Inside a pipe milling robot, an input shaft drives a mitre gear. The part wanted carries that shaft's bearings and lines up the two housings that meet round it.

Distances run rearward from the gears' apex, in mm.

1. Front housing: bore 25 from 14 to 24, then 28 to its face at 32.
2. Rear housing: bore 28 from 32 to 38.
3. Bearing 8 x 22 x 7 at 13.5 to 20.5; bearing 12 x 24 x 6 at 25.5 to 31.5; shaft seal 16 x 24 x 4 at 31.7 to 35.7.
4. The gear pushes the shaft rearward with 110 N at peak. Forward shocks must be held too.
5. Grease stays in front; water at the housings' joint stays out of both.
6. The bearings must not be squeezed by the fit.
7. Yearly need: 150.

All diameters share one axis, so this is a lathe part, from aluminium 6061-T6 bar. Spigot, pilot and grooves are cut in one chucking; the bores follow, held on the spigot.

The outside is 24.98 mm in front and 27.98 mm behind. The wider part sits 8 mm in the front housing and 6 mm in the rear one, which centres them on each other. An O-ring groove lies on each side of their joint.

Inside, a 22 mm bore meets a 24 mm bore at 25.4 mm. That step stops the larger bearing from moving forward. A snap ring behind the smaller bearing takes the gear's 110 N on a groove 0.3 mm deep: about 5 MPa.

The wall is only 1.2 mm at the grooves, and a press fit would close the bores on the bearings. The part therefore slips in, and retaining compound stops it turning.

The model, in build123d:

```python
"""Input cartridge. Carries the input shaft, and centres the rear housing on the front one.
It is a slip fit, so that its bearings stay free, and medium-strength retaining compound keeps it from turning"""

from build123d import *

RUN = 0.05  # end gap, off the length
SLIP = 0.02
LEAD = 0.4
RING_W, RING_DEPTH = 1.4, 0.8  # groove for an O-ring of 1 mm cord
CLIP_W = 1.1
CLIP_DEPTH = 0.3
MITRE_BACK = 13.5
SPIGOT_D = 25
SPIGOT_AT = 14.3
GEAR_BEARING, GEAR_BEARING_END = (8, 22, 7), MITRE_BACK + 7  # 608, right behind the mitre gear
MAIN_BEARING, MAIN_BEARING_AT, END_PLAY = (12, 24, 6), 25.5, 0.1  # 6901
CARTRIDGE_D, CARTRIDGE_STEP, CARTRIDGE_END, CARTRIDGE_RINGS = 28, 24, 38, (28.5, 34.3)


def outline(*corners):
    """A closed outline of corners (u, v), or (u, v, size) with a chamfer, or a radius if the size is negative."""
    with BuildSketch() as sketch:
        Polygon(*[c[:2] for c in corners], align=None)
        for u, v, size in (c for c in corners if len(c) > 2):
            corner = sketch.vertices().sort_by_distance((u, v, 0))[0]
            chamfer(corner, size) if size > 0 else fillet(corner, -size)
    face = sketch.face()
    return face if face.normal_at().Z > 0 else -face


def section(*corners):
    """Half the section of a round piece about z, from corners (diameter, z)."""
    return Plane.XZ * outline(*[(c[0] / 2, *c[1:]) for c in corners])


def groove(outer, root, at, width):
    """Corners of a groove, with z rising."""
    return [(outer, at), (root, at), (root, at + width), (outer, at + width)]


def clip_groove(bore, at):
    """Corners of a snap ring's groove in a bore, with z falling."""
    return groove(bore, bore + 2 * CLIP_DEPTH, at, CLIP_W)[::-1]


def stack_corners(end):
    """The bore, from its rear mouth forward to the spigot: the step takes a forward push, the snap ring a rearward one"""
    wide, narrow, ledge = MAIN_BEARING[1], GEAR_BEARING[1], MAIN_BEARING_AT - END_PLAY
    return [(wide, end, 0.3), (wide, ledge), (narrow, ledge), *clip_groove(narrow, GEAR_BEARING_END), (narrow, SPIGOT_AT, 0.3), (SPIGOT_D - SLIP, SPIGOT_AT, LEAD)]


d, end = CARTRIDGE_D - SLIP, CARTRIDGE_END - RUN
rings = [c for at in CARTRIDGE_RINGS for c in groove(d, CARTRIDGE_D - 2 * RING_DEPTH, at, RING_W)]
with BuildPart() as cartridge:
    revolve(section(*stack_corners(end), (SPIGOT_D - SLIP, CARTRIDGE_STEP), (d, CARTRIDGE_STEP, LEAD), *rings, (d, end, LEAD)), Axis.Z)

result = cartridge.part
```
